- Covers one half of a robot's belly. Front and back use the same part: 40 a year.
- Heights are from the floor, other sizes from the trunk's vertical axis; described for the front.
- Fixing: two columns at x = ±45, front faces 30 mm ahead of the axis, one M4 thread each at 545 mm.
- Chest cover above: lower edge at 628 mm, about 216 mm wide and 196 mm deep over both halves.
- Waist cover below: ends at 499 mm, 204 × 184 mm.
- At the back, a mast bracket 40 mm wide and 3 mm thick comes out at 612 mm. It is fitted before the cover.
- At the front, cooling air must enter.
- A radio unit inside reaches x = 86, within 28 mm of the axis fore and aft.
- Worn under a T-shirt; touched by visitors.

One opening can do two jobs here. A notch 46 mm wide, cut down from the top edge to 608 mm, lets the shell slide over the mast bracket at the back with 3 mm to spare on each side. In front the same notch is the air inlet. So one part serves both halves.

It is sintered in PA12 and painted, since 40 a year would not repay a mould. The shell runs from 505 to 627.4 mm and widens gently upward to meet the chest cover's edge with a 0.6 mm seam. The wall is 2.5 mm, and 5 mm from the bosses to the side edges.

Two bosses, 15 mm thick, reach back to the columns and carry the shell on two M4 screws. The screw seats are 4 mm thick, at the far end of 10 mm bores, so the heads lie deep inside and can't catch the shirt. The notch's lower corners are rounded by 3 mm.

With a plain wall, the side edges would be too soft for a shell that visitors touch. From boss to edge it would be a free curved strip, 122 mm wide and 2.5 mm thick (I = 159 mm⁴, E about 1700 MPa). A 10 N push on the edge would bend it in by more than 10 mm, and one of 15 N would reach the radio unit, about 15 mm in. So each side edge has a level rib at 585 mm, 3 mm thick and 20 mm deep from front to back. It runs in to x = 60.5, 0.5 mm short of the column's outer face, and passes above the radio unit, which ends at 570 mm.

The rib alone wouldn't hold the edge's lower corner, 80 mm below it: there 10 N would still twist the wall in by about 10 mm, beside the radio unit. So from boss to edge the wall also grows inward to 5 mm. Twice the thickness is eight times as stiff, which leaves about 1.3 mm, or up to 3 mm with the rib's gap and the give of the boss. The radio unit is 11 mm in from that corner, so the push doesn't reach it.

CAD program (CadQuery, mm):

```python
"""Belly shell."""

import math
import cadquery as cq

X = cq.Vector(1, 0, 0)
SIDES = (1, -1)  # left, right
CLEAR = 4.5  # for M4
WALL, SEAM = 2.5, 0.6  # covers, and the gap between two of them
COLUMN_X = 45
COLUMN_D = 60
EDGE_WALL, EDGE_X = 5, COLUMN_X + 6  # the thicker wall at the side edges starts within the bosses, clear of their bores
RIB_X, RIB_Z, RIB_T, RIB_DEEP = COLUMN_X + 15.5, 585, 3, 20  # ribs that stop against the columns, 0.5 away
SHELL_SCREW_Z = 545
CHEST_SEAM_Z = 628  # the body covers are split to fit the printer
CHEST_ROWS = [(z, -w, w, -d, d, n) for z, w, d, n in [(505, 102, 92, 2.6), (560, 104, 95, 2.9), (640, 109, 99, 3.4), (720, 111, 99, 4),
                                                      (770, 111, 90, 4), (797, 106, 76, 3.6), (816, 93, 61, 2.9), (827, 70, 50.6, 2.3)]]


def rounds(y, d, length):
    """Cylinders on the screw axes that start at y and run to the front."""
    spots = [(k * COLUMN_X, SHELL_SCREW_Z) for k in SIDES]
    return cq.Workplane("XZ", origin=(0, y, 0)).pushPoints(spots).circle(d / 2).extrude(length)


def slab(xs, ys, zs):
    """A box from and to along each axis."""
    middle = (sum(xs) / 2, sum(ys) / 2, sum(zs) / 2)
    return cq.Workplane("XY", origin=middle).box(*(abs(b - a) for a, b in (xs, ys, zs)))


def count_to(values, limit):
    """How many of the rising values lie at or below the limit."""
    return sum(v <= limit for v in values)


def even(rows, count):
    """Rows at even steps, on curves that pass through the given ones and never overshoot them."""
    steps = [math.hypot(b[0] - a[0], max(abs(v - u) for u, v in zip(a[1:5], b[1:5]))) for a, b in zip(rows, rows[1:])]
    rates = [[(v - u) / h for u, v in zip(a, b)] for a, b, h in zip(rows, rows[1:], steps)]
    slopes = [rates[0], *([2 * p * q / (p + q) if p * q > 0 else 0 for p, q in zip(a, b)] for a, b in zip(rates, rates[1:])), rates[-1]]
    out = []
    for i in range(count):
        s, k = i * sum(steps) / (count - 1), 0
        while k < len(steps) - 1 and s > steps[k]:
            s, k = s - steps[k], k + 1
        t, h = s / steps[k], steps[k]
        out.append([(1 + 2 * t) * (1 - t) ** 2 * a + t * (1 - t) ** 2 * h * p + t * t * (3 - 2 * t) * b + t * t * (t - 1) * h * q
                    for a, b, p, q in zip(rows[k], rows[k + 1], slopes[k], slopes[k + 1])])
    return out


def hoop_of(z, x0, x1, y0, y1, n, count):
    """A superellipse in two halves."""
    edges, middle = [], cq.Vector((x0 + x1) / 2, (y0 + y1) / 2, z)
    for side in (1, -1):
        fine = []
        for k in range(401):
            t = k * math.pi / 400
            u, v = abs(math.sin(t)) ** (2 / n) * (0 < k < 400), math.copysign(abs(math.cos(t)) ** (2 / n), math.cos(t))
            fine.append(cq.Vector(-side * u * (x1 - x0) / 2, side * v * (y1 - y0) / 2, 0))
        run = [0]
        for a, b in zip(fine, fine[1:]):
            run.append(run[-1] + (b - a).Length)
        points = [fine[0]]
        for k in range(1, count):
            s = run[-1] * k / count
            i = count_to(run, s) - 1
            points.append(fine[i] + (fine[i + 1] - fine[i]) * ((s - run[i]) / (run[i + 1] - run[i])))
        points.append(fine[-1])
        tangents = [X * (k * side * run[-1] / count) for k in (-1, 1)]
        edges.append(cq.Edge.makeSpline([p + middle for p in points], tangents, parameters=list(range(count + 1)), scale=False))
    return cq.Wire.assembleEdges(edges)


def skin(rows, wall=0, ends=(0, 0), count=14, steps=20):
    """A smooth body along z through rows. With a wall it is the room inside, whose two ends lie in by ends (out, if negative)."""
    rows = even(rows, steps)
    near = [(rows[max(k - 1, 0)], rows[min(k + 1, steps - 1)]) for k in range(steps)]
    rows = [[r[0], *(r[i] + wall * math.hypot(1, (b[i] - a[i]) / (b[0] - a[0])) * (1 if i % 2 else -1) for i in range(1, 5)), *r[5:]] for r, (a, b) in zip(rows, near)]
    if any(ends):
        def at(z):
            k = min(max(count_to([r[0] for r in rows], z), 1), steps - 1)
            return [a + (b - a) * (z - rows[k - 1][0]) / (rows[k][0] - rows[k - 1][0]) for a, b in zip(rows[k - 1], rows[k])]
        low, high = rows[0][0] + ends[0], rows[-1][0] - ends[1]
        rows = even([at(low), *(r for r in rows[1:-1] if low + 0.3 < r[0] < high - 0.3), at(high)], steps)
    return cq.Workplane(obj=cq.Solid.makeLoft([hoop_of(*r, count) for r in rows]))


# the front half of the body cover, with deep bosses that reach the columns
seat = -COLUMN_D / 2
room = skin(CHEST_ROWS, WALL, (-1, WALL)).cut(rounds(seat, 15, 120))
half = (
    skin(CHEST_ROWS)
    .cut(room)
    .intersect(slab((-200, 200), (-200, -SEAM / 2), (0, 1000)))
    .cut(rounds(seat, CLEAR, 10))
    .cut(rounds(seat - 4, 10, 120))
)

# they keep a visitor's push off the radio unit
left, right = (slab((k * EDGE_X, k * 200), (-200, -SEAM / 2), (0, CHEST_SEAM_Z)) for k in SIDES)
edge_room = skin(CHEST_ROWS, EDGE_WALL, (-1, EDGE_WALL))
for k in SIDES:
    edge_room = edge_room.cut(slab((k * RIB_X, k * 200), (-RIB_DEEP - SEAM / 2, 0), (RIB_Z - RIB_T / 2, RIB_Z + RIB_T / 2)))
edges = left.union(right).intersect(skin(CHEST_ROWS, WALL / 2)).cut(edge_room)

# for the mast stay at the back; an air inlet in front
inlet = cq.Workplane("XZ").center(0, CHEST_SEAM_Z).rect(46, 40).extrude(120).edges("|Y").fillet(3)

belly = (
    half
    .union(edges)
    .intersect(slab((-200, 200), (-200, 200), (0, CHEST_SEAM_Z - SEAM)))
    .cut(inlet)
)

result = belly
```
